We need 3,000 chambers a year for an oil-free pump reaching 85 kPa of vacuum, whose four graphite vanes rub the wall and heat it with 20 W. Seen from the front, from the chamber's centre, 3 mm below the shaft: an iron rotor, 43.94 × 29.93 mm, turns clockwise with 0.07 mm total end clearance and 0.03 mm at the top, though the shaft's position varies by more; the plate behind has M6 threads 38 mm left and right, and 5 mm dowels 27 mm left and up, and right and down. The cover's outlet lies 11.5 mm left and 38 mm up, its M5 bolts 39 mm up and at 41 mm radius, 30° below level; gauge and bleed valve stand on R1/8 stems 24 mm right and left; a G1/8 hose fitting with a 6.5 × 50 mm filter enters from the right, 47 mm up.

Cast iron grows like the rotor, so the clearances survive heat, and it wears well against graphite. Sand casting, with draft, gives the bosses and eight cooling fins. The faces are then ground 30 mm apart and the bore honed to 43.94 + 2 × 3.03 = 50 mm.

The top gap is finer than the shaft's position, so it has to be set at assembly. The M6 screws pass through 7 mm holes, which let the cylinder move 0.5 mm each way. The dowel holes are then reamed through into the plate.

Inlet and outlet pockets are milled from the front, only 7 mm deep, so a vane always bears on at least 23 of the 30 mm. A drilling from the gauge port meets an 8 mm well behind the bore wall. The cross drilling from the hose fitting is 8.8 mm, so air can flow round the filter, and runs on, narrower, to the bleed valve.

The model, in build123d:

```python
"""Cylinder."""

import math
from build123d import *

G18 = 9.73
PITCH = {4: 0.7, 5: 0.8, 6: 1, G18: 0.907}
PIPE_DRILL = 8.8
PIPE_L = 8
HEAD_D = 94
HEAD_L = 30
BORE = 50
HEAD_FINS, HEAD_FIN_R, HEAD_FIN_L = range(-7, -47, -13), 55, 18
BOLT_R = 41
BOLT_START = 90
BOLT_THREAD = 10.5
SETTING_SCREWS, SETTING_SINK = [(-38, 0), (38, 0)], 7
DOWELS = [(-27, 27), (27, -27)]
DOWEL_D = 5
DOWEL_SINK = 20
BOSS_Y, BOSS_D, BOSS_TOP, INLET_UP, INLET_FACE, INLET_BOSS_D, INLET_BORE = 24, 22, 61, 47, 38, 17, 5.5
PORT_DEPTH, DOWNTAKE_D, DOWNTAKE_L, PORT_THREAD = 17, 7.5, 40, PIPE_L + 1.5
POCKET_W, POCKET_DEPTH, POCKET_R, INLET_ARC, OUTLET_ARC = 9, 7, 25.5, (45, -33), (155, 120)
WELL_AT, WELL_D, WELL_DEPTH = (BOSS_Y, 24), 8, 18  # meets the drilling from above behind the wall of the bore
OUTLET_AT = (-11.5, 38)
POCKETS = [(INLET_ARC, WELL_AT), (OUTLET_ARC, OUTLET_AT)]  # a cell is squeezed 1.25 to 1 before it opens, too little to lift a vane
GASKET_T = 1
FILTER_D, FILTER_L, FILTER_END = 6.5, 50, 4  # a mesh tube on the nipple: gas and bleed air enter at its ends and leave through its wall
FILTER_DEPTH = PIPE_L - GASKET_T - FILTER_END + FILTER_L
CUT = Mode.SUBTRACT


def polar(r, angle):
    return r * math.cos(math.radians(angle)), r * math.sin(math.radians(angle))


def three(r, start):
    return [polar(r, start + 120 * k) for k in range(3)]


def tapped(d, depth):
    """A blind thread, drilled three pitches deeper."""
    Hole(d / 2, depth)
    Hole((d - PITCH[d]) / 2, depth + 3 * PITCH[d])


BOLTS = [polar(BOLT_R - 2, BOLT_START), *three(BOLT_R, BOLT_START)[1:]]  # the top one lies further in, so that the cover fits one way only


def cylinder_casting(stock=0):
    with BuildPart() as part:
        with BuildSketch():
            Circle(HEAD_D / 2 + 0.3)
        extrude(amount=HEAD_L / 2 + stock, taper=1.2)
        for angle in [*HEAD_FINS, *(180 - a for a in HEAD_FINS)]:
            with BuildSketch():
                with Locations(polar(HEAD_FIN_R - 6, angle)):
                    RectangleRounded(12, 5, 1.8, rotation=angle)
            extrude(amount=HEAD_FIN_L / 2, taper=2)
        skin = part.faces().filter_by(GeomType.CONE).sort_by(SortBy.AREA)[-1]
        fillet([e for e in skin.edges() if 0.1 < e.center().Z and e.length < HEAD_FIN_L / 2 + 1], 2)
        mirror(about=Plane.XY)
        with BuildSketch(Plane.XZ.offset(-BOSS_TOP - 0.7 * stock)):
            with GridLocations(2 * BOSS_Y, 0, 2, 1):
                Circle(BOSS_D / 2)
        extrude(amount=BOSS_TOP - BORE / 2)
        with BuildSketch(Plane.YZ.offset(-BOSS_Y)):
            with Locations((INLET_UP, 0)):
                Circle(INLET_BOSS_D / 2)
        extrude(amount=BOSS_Y + INLET_FACE + 0.7 * stock)
    return part.part


def pocket_root(port):
    """Where the upright channel from a port meets the arc of its pocket."""
    return port[0], math.sqrt(POCKET_R ** 2 - port[0] ** 2)


with BuildPart() as part:
    add(cylinder_casting())
    Hole(BORE / 2)
    with BuildSketch(Plane.XY.offset(HEAD_L / 2)):  # inlet and outlet pockets
        for (start, end), port in POCKETS:
            SlotArc(Edge.make_circle(POCKET_R, start_angle=end, end_angle=start), POCKET_W)
            SlotArc(Edge.make_line(pocket_root(port), port), POCKET_W)
    extrude(amount=-POCKET_DEPTH, mode=CUT)
    with Locations((0, 0, HEAD_L / 2)):
        with Locations(WELL_AT):
            Hole(WELL_D / 2, WELL_DEPTH)
        with Locations(SETTING_SCREWS):  # oversize, for setting the top gap
            CounterBoreHole(3.5, 6, SETTING_SINK)
        with Locations(DOWELS):
            CounterBoreHole(DOWEL_D / 2, 3.5, DOWEL_SINK)
        with Locations(BOLTS):
            tapped(5, BOLT_THREAD)
    with Locations(Plane.XZ.offset(-BOSS_TOP)):
        with GridLocations(2 * BOSS_Y, 0, 2, 1):  # Rp1/8 ports of gauge and bleed valve
            Hole(G18 / 2, PORT_THREAD)
            Hole(PIPE_DRILL / 2, PORT_DEPTH)
        with Locations((BOSS_Y, 0)):  # down to the well
            Hole(DOWNTAKE_D / 2, DOWNTAKE_L)
    with Locations(Plane.YZ.offset(INLET_FACE) * Pos(INLET_UP, 0)):  # G1/8 inlet
        Hole(G18 / 2, PORT_THREAD)
        Hole(PIPE_DRILL / 2, FILTER_DEPTH - FILTER_END)
        Hole(FILTER_D / 2 + 0.05, FILTER_DEPTH + 0.5)
        Hole(INLET_BORE / 2, INLET_FACE + BOSS_Y - 2)

result = part.part
```
